Cable and compressed air leave a robot pedestal's column through its top. This part closes the rear half of that top. Origin on the post's axis, y to the rear.

- The column's cover below is a rounded square, 390 mm outside with 30 mm corners, in sheet 1.5 mm thick; its front half has a lid of its own, which meets this one at y = 0.
- The post, 127 mm square, passes through the middle. The lid is put on from the rear and mustn't touch it.
- Air: a bulkhead union with an M20 thread at (0, 160), tightened with a 30 mm nut.
- Robot cable: a grommet made for a 40 mm hole in 3 mm sheet, at (−82.5, 142.9), straight under the robot's plug.
- It must bear the pull of a 12 mm hose.
- Quantity: 1,000 a year.

With a grommet made for 3 mm sheet and a hose tugging at the union, I take 3.04 mm mild steel, twice the cover's thickness. It stays flat, so laser cutting does all the shaping; it is then welded to the cover and powder coated.

The outline matches the cover: half of a 390 mm square with 30 mm corners. The middle is cut out as half of a 160 mm square, open at the front edge. That leaves 16.5 mm to the post on each side, so the lid goes on from the rear even when the weldments are a little out.

The union gets a 20.5 mm hole, which leaves 25 mm of plate to the rear edge and room for the nut inside the cover. The cable's hole is 40 mm. The two centres are 84 mm apart, so a spanner turns on the nut without touching the grommet.

CAD program (FreeCAD, mm):

```python
"""Rear lid."""

import math
import FreeCAD as App
import Part
from FreeCAD import Vector

INLET_ANGLE = 120
INLET_R = 116
COVER = 390
COVER_CORNER = 30
LID_T = 3.04
LID_OPENING = 160
BULKHEAD_Y = 160
BULKHEAD_HOLE = 20.5
PLUG_ELBOW = 49
CABLE_HOLE = 40


def polar(r, angle, z=0):
    return Vector(r * math.cos(math.radians(angle)), r * math.sin(math.radians(angle)), z)


def half_block(size, corner, height):
    """The half, on +y, of a rounded square block."""
    block = Part.makeBox(size, size / 2, height, Vector(-size / 2, 0, 0))
    corners = [e for e in block.Edges
               if e.BoundBox.ZLength > height / 2 and e.CenterOfMass.y > size / 4]
    return block.makeFillet(corner, corners)


def half_frame(outside, corner, opening, opening_corner, height):
    """The half, on +y, of a rounded square with a rounded square opening."""
    return half_block(outside, corner, height).cut(half_block(opening, opening_corner, height))


lid = half_frame(COVER, COVER_CORNER, LID_OPENING, 10, LID_T)
bulkhead_hole = Part.makeCylinder(BULKHEAD_HOLE / 2, LID_T, Vector(0, BULKHEAD_Y, 0))
cable_hole = Part.makeCylinder(CABLE_HOLE / 2, LID_T, polar(INLET_R + PLUG_ELBOW, INLET_ANGLE))

result = lid.cut(bulkhead_hole).cut(cable_hole)
Part.show(result)
```
